The forearm of a welding robot rolls on a large gear wheel, and this is the small gear that drives it, from a planetary gearhead.

- Wheel: 84 teeth, module 1.5, 20° spur, 16 mm wide, tempered but not hardened. Centre distance 81 mm, finely set at assembly.
- Along the axis, from the wheel's rear face: the gearhead shaft has a 17 mm shoulder at −2 mm, then a 14 mm seat up to +16 mm with a key 5 mm wide. A fixed wall stands at +19 mm.
- The wheel needs up to 110 N m, in both directions, reversing constantly.
- Total backlash in the mesh is to be 0.02 mm, because any play shows at the torch.

It runs in grease in a closed room. Volume is 1,000 a year.

The centre distance fixes the teeth: 2 × 81 / 1.5 − 84 = 24, a ratio of 3.5. The peak torque here is 110 / 3.5 = 31 N m, or 1.75 kN at the 18 mm pitch radius. Over 16 mm of face the simple tooth bending stress is about 215 MPa.

Each tooth works 3.5 times as often as one on the wheel, so the pinion gets the hard teeth: 42CrMo4, hobbed from tempered bar and then hardened on the teeth.

It is 19 mm long, from the shaft's shoulder to 1 mm past the wheel. That covers the whole face despite small errors along the axis, and leaves 2 mm to the wall.

The bore is 13.98 mm, a light press on the shaft, so reversing cannot rock it; a keyway backs that up. The keyway lies under a tooth and leaves 6.8 mm to the tooth root. The bore is ground last, with the gear held on its pitch circle, because runout would use up the 0.02 mm of backlash.

CAD program (CadQuery, mm):

```python
"""Axis 4 pinion, along z. The wheel's rear face, from which the brief measures, is at z = 186, and the fixed wall at z = 205."""

import math
import cadquery as cq


def polar(r, angle):
    return r * math.cos(math.radians(angle)), r * math.sin(math.radians(angle))


module, count = 1.5, 24
start, end = 184, 203
backlash = 0.01  # this gear's half of the mesh's
outside, inside = 39, 13.98
edge = 0.5


def flank(count, module, backlash):
    """One side of an involute tooth of 20 degrees, as (radius, half angle) from the root to the tip."""
    pitch = module * count / 2
    base, root, tip = pitch * math.cos(math.radians(20)), pitch - 1.25 * module, pitch + module
    roll = lambda r: math.tan(a := math.acos(min(base / r, 1))) - a
    half = lambda r: math.degrees((math.pi * module / 2 - backlash) / (2 * pitch) + roll(pitch) - roll(r))
    return [(r, half(r)) for r in (root, max(base, root + 0.3 * module), pitch, tip + 0.05)]


def toothed(count, module, backlash):
    """A spur gear that has a tooth on +x, from start to end."""
    step, side = 360 / count, flank(count, module, backlash)
    root, half = side[0]
    gear = cq.Workplane("XY", origin=(0, 0, start)).moveTo(*polar(root, half - step))
    for k in range(count):
        up = [polar(r, k * step - a) for r, a in side]
        down = [polar(r, k * step + a) for r, a in side[::-1]]
        gear = (
            gear.lineTo(*up[0])
            .lineTo(*up[1])
            .threePointArc(up[2], up[3])
            .lineTo(*down[0])
            .threePointArc(down[1], down[2])
            .lineTo(*down[3])
        )
    return gear.close().extrude(end - start)


key = 14
width, depth = 5, 2.3  # DIN 6885: width, and depth in the hub

keyway = cq.Workplane("XY", origin=(0, 0, start)).box(
    key / 2 + depth, width, end - start, centered=(False, True, False)
)

result = (
    cq.Workplane("XY", origin=(0, 0, start))
    .circle(outside / 2)
    .circle(inside / 2)
    .extrude(end - start)
    .faces("|Z")
    .edges()
    .chamfer(edge)
    .intersect(toothed(count, module, backlash))
    .cut(keyway)
)
```
